Twelve cam followers drive a hollow dial through this rotating part. Heights are in mm along the output axis, from the plane of the followers.

- Followers: 30° apart, rollers 52 × 24 centred at radius 162. Studs are 24 in diameter and 40 long, with a 34 collar seated at radius 147 and a 9 wide locking groove at radius 125.
- The cam's rib comes in to radius 153.
- Bearing inner ring: bore 250, from height 76 to 101.
- Output flange: seats at height 107, centres on 250, twelve M10 on 205 and one 12 pin on the same circle. The joint holds oil.
- A fixed 150 tube passes through the middle.
- Load: 1,200 N m, through one roller at about 8.2 kN, reversing.
- Stops within 40 arcseconds.
- Studs must be removable.
- Build rate: 120 a year.

Stop accuracy rests on where the stud holes lie about the bearing seat. I turn the ring from 42CrMo4, grind the seat to 250.01 mm, and then bore and ream all twelve holes in one setting from that seat. The boring puts them in place, as a reamer only follows the hole it finds. A position zone of 0.035 mm costs 0.0175 / 162 = 22 arcseconds, which leaves the rest for cam and bearing.

The body is 298 mm across, 4 mm inside the rib's tip, and 64 mm high, so 20 mm of steel stands on each side of a stud. The holes run right through to a 200 mm room, and a worn stud can be driven out from inside. Spot faces seat the collars. M8 set screws from the rear press into the studs' grooves.

A 266 mm shoulder carries the bearing. The nose stands 6 mm beyond the ring to centre the flange, and two grooves in its face take O-rings on either side of the screws. The 164 mm bore clears the tube by 7 mm.

CAD program (build123d, mm):

```python
"""Turret. Z runs along the output axis toward the flange, and the plane of the followers lies at Z = 147."""

from math import hypot
from build123d import *

INPUT_H = 147
GAP = 0.5
EDGE = 1
LEAD_IN = 2
CORD, GROOVE_W, GROOVE_DEPTH = 3, 4, 2.4
ORINGS = {"Sleeve": 145, "Ring": 105, "Turret": 230, "Nose": 175, "Retainer": 355, "Cover": 350, "Tube": 150}  # bores
PITCH = {6: 1, 8: 1.25, 10: 1.5, 12: 1.75}
TAP_DRILL = {6: 5, 8: 6.8, 10: 8.5, 12: 10.2}
TAP_DEPTH, RUN_OUT = {8: 15, 10: 19}, 3  # run-out in pitches
STOPS = 12
STEP = 360 / STOPS
PITCH_R = 162
ROLLER_W = 24
STUD_D = 24
COLLAR_T = 3
NECK_R = 125
STUD_SEAT_R = PITCH_R - ROLLER_W / 2 - COLLAR_T
SPOT_D, STUD_HOLE_L, SET_SCREW, SET_SCREWS = 36, 52, (8, 20), (2 * NECK_R, STOPS, STEP / 2)
BEARING_BORE = 250
BEARING_H = 223
BEARING_SEAT_D = BEARING_BORE + 0.01  # ground to suit the measured bore; a tighter seat overloads the preloaded rollers
INNER_SHOULDER_D = 266
TURRET_D, TURRET_T, TURRET_BORE, TURRET_ROOM_D, TURRET_ROOM_H, NOSE_H = 298, 64, 164, 200, 200, 254
TURRET_H = INPUT_H - TURRET_T / 2
FLANGE_SCREWS = (205, 12, 15)
DOWELS = (FLANGE_SCREWS[0], 1, 0)
DOWEL_D = 12
DOWEL_DEPTH = 21
TURRET_OUTSIDE = [(TURRET_D, TURRET_H, LEAD_IN), (TURRET_D, TURRET_H + TURRET_T, LEAD_IN), (INNER_SHOULDER_D, TURRET_H + TURRET_T),
                  (INNER_SHOULDER_D, BEARING_H), (BEARING_SEAT_D, BEARING_H), (BEARING_SEAT_D, NOSE_H, EDGE)]
TURRET_INSIDE = [(TURRET_ROOM_D, TURRET_H, LEAD_IN), (TURRET_ROOM_D, TURRET_ROOM_H), (TURRET_BORE, TURRET_ROOM_H, LEAD_IN), (TURRET_BORE, NOSE_H, GAP)]
NOSE_GROOVES = [(ORINGS[name] + CORD - GROOVE_W, ORINGS[name] + CORD + GROOVE_W, NOSE_H - GROOVE_DEPTH, NOSE_H + 1) for name in ("Turret", "Nose")]
UP = (Align.CENTER, Align.CENTER, Align.MIN)


def turned(*steps, mode=Mode.ADD):
    """Revolves an outline of (diameter, z) corners about Z; a third number chamfers that corner."""
    with BuildSketch(Plane.XZ) as section:
        Polygon(*[(d / 2, z) for d, z in chamfered(steps)], align=None)
    revolve(section.sketch.faces(), Axis.Z, mode=mode)


def chamfered(steps):
    """The plain (diameter, z) corners of such an outline."""
    corners = []
    for before, (d, z, *edge), after in zip([steps[-1], *steps], steps, [*steps[1:], steps[0]]):
        for other in (before, after) if edge else ():
            share = edge[0] / hypot((other[0] - d) / 2, other[1] - z)
            corners.append((d + (other[0] - d) * share, z + (other[1] - z) * share))
        corners += [] if edge else [(d, z)]
    return corners


def hoop(bore, outside, z0, z1):
    return (bore, z0), (outside, z0), (outside, z1), (bore, z1)


def groove(*sizes):
    turned(*hoop(*sizes), mode=Mode.SUBTRACT)


def circle(pattern, z=0):
    """The places of a hole circle."""
    d, count, start = pattern
    return [(p.position.X, p.position.Y, z) for p in PolarLocations(d / 2, count, start).local_locations]


def tapped(size, depth):
    Hole(size / 2, depth)
    Hole(TAP_DRILL[size] / 2, depth + RUN_OUT * PITCH[size])


def follower_places():
    """The studs' seats round the turret, looking outward; two straddle the rib."""
    return [Rot(0, 0, (k + 0.5) * STEP) * Pos(STUD_SEAT_R, 0, INPUT_H) * Rot(0, 90, 0) for k in range(STOPS)]


with BuildPart() as turret:
    turned(*TURRET_OUTSIDE, *TURRET_INSIDE[::-1])
    for sizes in NOSE_GROOVES:
        groove(*sizes)
    with Locations(*follower_places()):
        Hole(STUD_D / 2, STUD_HOLE_L)
        Cylinder(SPOT_D / 2, COLLAR_T, align=UP, mode=Mode.SUBTRACT)
    with Locations(*circle(SET_SCREWS, TURRET_H)):
        Hole(SET_SCREW[0] / 2, TURRET_T / 2)
    with Locations(*circle(FLANGE_SCREWS, NOSE_H)):
        tapped(10, TAP_DEPTH[10])
    with Locations(*circle(DOWELS, NOSE_H)):
        Hole(DOWEL_D / 2, DOWEL_DEPTH)

result = turret.part
```
